This part stands on the side of a cross carriage and carries a short vertical axis. One lifts a microplate, the other presses a dispensing head down; 400 a year.

Datum on its front face: x along the travel, y from the rail's centre line.

- Rail: 15 mm wide, x -29.5 to 65.5, M3 screws at x -22, 18 and 58. Its carriage is 59 long and 32 wide, with its underside 4 mm off the face. It must stop hard with its centre at x 37.
- Motor bracket in front: foot 10 x 42, M4 threads at x 11, y -52 and -36.
- Carrier behind: a face 24 mm high, centred at x 42.5, with M4 threads there at y ±17.5. It is joined before the rail's carriage goes on.
- Sensor M5 x 0.5 from back to front at (-20, -12).
- Load: 70 N along x, 95 mm in front of the face.

Everything mounts on a flat front or a flat back, so the part is a plate: 104 x 90 x 8 mm, milled from 6061 and anodised.

The push gives 70 N x 95 mm = 6.65 N·m. At the row of carrier screws the two counterbores leave about 74 mm of full 8 mm section, which sees some 8 MPa. The screws are the tighter point: at the back face the lever is 103 mm, and prying over half the 24 mm face, each M4 takes about 300 N.

The heads of those two screws reach under the carriage's edges. A 4 mm cap head on the surface would touch the carriage's underside, so the heads are sunk 4 mm and end flush. The motor bracket's screws enter from behind in the same way, leaving 4 mm of metal under each head.

For the hard stop I press a 4 mm pin into a reamed 3.97 mm hole at x 68.5. Its near side is at 66.5, where the carriage's end arrives with its centre at 37. The pin costs one hole and needs no adjusting.

The part in CadQuery (millimetres):

```python
"""Upright."""

import cadquery as cq

BED_T = 8
CARRIAGE_L = 59
RAIL_PITCH = 40
SIDE_PITCH = 35
MOUNT_T = 10
MOUNT_PITCH = 16
GRIP = 4
PIN_SEAT = 3.97
TRAVEL = (-1, 37)
LIFT_MOTOR = (6, -44)
LIFT_FIXING = 42.5
LIFT_SENSOR = (-20, -12)

rail_start = TRAVEL[0] - CARRIAGE_L / 2
rail_end = TRAVEL[1] + CARRIAGE_L / 2
rail_gaps = int((rail_end - rail_start - 12) // RAIL_PITCH)

STOP_PIN = (rail_end + 2, 0)

x_min, x_max = rail_start, STOP_PIN[0] + 5
y_min, y_max = LIFT_MOTOR[1] - 22, 24

result = (
    cq.Workplane("XY")
    .box(x_max - x_min, y_max - y_min, BED_T, centered=False)
    .translate((x_min, y_min, -BED_T))
    # The motor bracket's screws, their heads sunk in the back.
    .faces("<Z")
    .workplane(origin=(LIFT_MOTOR[0] + MOUNT_T / 2, LIFT_MOTOR[1], 0))
    .rarray(1, MOUNT_PITCH, 1, 2)
    .cboreHole(4.5, 8, BED_T - GRIP)
    .faces(">Z")
    .workplane(origin=(LIFT_FIXING, 0, 0))
    .rarray(1, SIDE_PITCH, 1, 2)
    .cboreHole(4.5, 8, BED_T - GRIP)
    .faces(">Z")
    .workplane(origin=((rail_start + rail_end) / 2, 0, 0))
    .rarray(RAIL_PITCH, 1, rail_gaps + 1, 1)
    .hole(3)
    .faces(">Z")
    .workplane(origin=(0, 0, 0))
    .pushPoints([STOP_PIN])
    .hole(PIN_SEAT)
    .faces(">Z")
    .workplane(origin=(0, 0, 0))
    .pushPoints([LIFT_SENSOR])
    .hole(5)
)
```
